A drone's left wing needs its moving flap, two a year. x runs aft from the hinge line, and heights count from the wing's flat underside.

- It continues the wing's section, which is 11.6 mm high at the hinge and 2.6 mm at the trailing edge, x 59. It spans y 85 to 500 from the drone's middle.
- It hinges on tape along the underside and must swing 20 degrees each way. The wing's rear face is upright, at x -0.6.
- A separate 1 mm sheet closes its underside.
- A control horn, 1.5 mm thick, is glued in from below at y 227.8, from x 5.5 to 31 and up to height 5. Through it the servo can apply 0.25 N m.
- If foam is chosen, the shop has one grade, a board of 150 kg/m³. Every gram behind the wing counts.

To swing up about a hinge on its underside, the flap's upper front edge must lean back. The front face is upright for 1.5 mm above the sheet and then slopes aft by 26 degrees. With a gap of 1.2 mm to the wing it closes at about 26 degrees, 6 more than asked.

In solid foam the piece would weigh about 22 g. It is milled from the board and hollowed from below, ahead of and behind one web 1.5 mm thick that runs along the span. The hollows' ceilings step down with the section, and the last 7 mm to the trailing edge stay solid.

The servo's torque enters at one place. There a rib 8 mm wide is left whole, with a slot 1.6 mm wide for the horn and its glue. The glued sheet then closes the hollows to a box, which carries the twist from the horn out to both ends.

CAD program (CadQuery, mm):

```python
"""Left aileron. It is drawn as the right one and mirrored at the end, so the finished piece lies at y -85 to -500."""

import math
import cadquery as cq

GLUE = 0.1
CHORD = 190
HALF_SPAN = 500
SKIN_T, SKIN_FRONT, CORE_R = 1, 7, 3.2
SECTION = [(SKIN_FRONT, SKIN_T), (2, 2.1), (0, 4.8), (2.4, 7.9), (9.5, 11.1), (19, 13.5), (38, 16), (57, 16.7), (76, 16.3), (95, 15.2), (114, 13.5),
           (131, 11.6), (160, 7.5), (CHORD, 2.6)]
NOTCH_Y = 85
RIB_T = 1.5
TIP_T = 2.5
AILERON_BAYS = [[(3.4, 26.5, 5.4)], [(5.6, 26.5, 6.6), (5.6, 12.2, 8.7)], [(28, 52, 2.5), (28, 34.6, 5.4)]]  # along its span, ahead of a web and behind it
HINGE_X, HINGE_GAP, HINGE_BEVEL, HINGE_LAND = 131, 1.2, 26, 1.5  # the gap closes at 26 degrees up
AILERON_SERVO = (43.5, 224, 5)  # its axis at the ears
SERVO_POCKET_Y = (202, 233)
HORN_X = (5.5, 31)
HORN_T = 1.5
HORN_DEPTH = 5
ARM_Z = (3, 4.6)
ARM_MID = sum(ARM_Z) / 2


def tan(degrees):
    return math.tan(math.radians(degrees))


def about(middle, size):
    return middle - size / 2, middle + size / 2


LINKAGE_Y = AILERON_SERVO[1] + ARM_MID

INNER_Y, OUTER_Y = (NOTCH_Y + RIB_T, SERVO_POCKET_Y[0] - RIB_T), (SERVO_POCKET_Y[1] + RIB_T, HALF_SPAN - TIP_T)
HORN_RIB = about(LINKAGE_Y, 8)
AILERON_POCKETS = [(y, ceiling) for y in ((INNER_Y[0], HORN_RIB[0]), (HORN_RIB[1], OUTER_Y[1])) for ceiling in AILERON_BAYS]


def wing_blank():
    return (
        cq.Workplane("XZ", origin=(-HINGE_X, NOTCH_Y, 0))
        .spline(SECTION, tangents=[(-1, 0), (1, -0.17)], scale=False)
        .lineTo(CHORD, SKIN_T)
        .close()
        .extrude(-(HALF_SPAN - NOTCH_Y))
    )


def pocket_cut(y, ceiling):
    """A pocket from below, whose ceiling rises from one rectangle to the next."""
    sections = [
        cq.Sketch()
        .rect(x1 - x0, y[1] - y[0])
        .vertices()
        .fillet(CORE_R)
        .reset()
        .moved(cq.Location(cq.Vector((x0 + x1) / 2, sum(y) / 2, z)))
        for x0, x1, z in [(*ceiling[0][:2], 0), *ceiling]
    ]
    return cq.Workplane("XY").placeSketch(*sections).loft(ruled=True)


def aileron_blank():
    front, bevel_from = HINGE_GAP / 2, SKIN_T + HINGE_LAND
    behind_hinge = (
        cq.Workplane("XZ", origin=(0, NOTCH_Y, 0))
        .polyline([(front, SKIN_T), (CHORD, SKIN_T), (CHORD, 20 + bevel_from), (front + 20 * tan(HINGE_BEVEL), 20 + bevel_from), (front, bevel_from)])
        .close()
        .extrude(-(HALF_SPAN - NOTCH_Y))
    )
    return wing_blank().intersect(behind_hinge)


def horn_slot():
    return (
        cq.Workplane("XY")
        .center(sum(HORN_X) / 2, LINKAGE_Y)
        .slot2D(HORN_X[1] - HORN_X[0] + HORN_T + GLUE, HORN_T + GLUE)
        .extrude(HORN_DEPTH)
    )


def make_right_aileron():
    aileron = aileron_blank()
    for pocket in AILERON_POCKETS:
        aileron = aileron.cut(pocket_cut(*pocket))
    return aileron.cut(horn_slot())


part = make_right_aileron()

result = part.mirror("XZ")
```
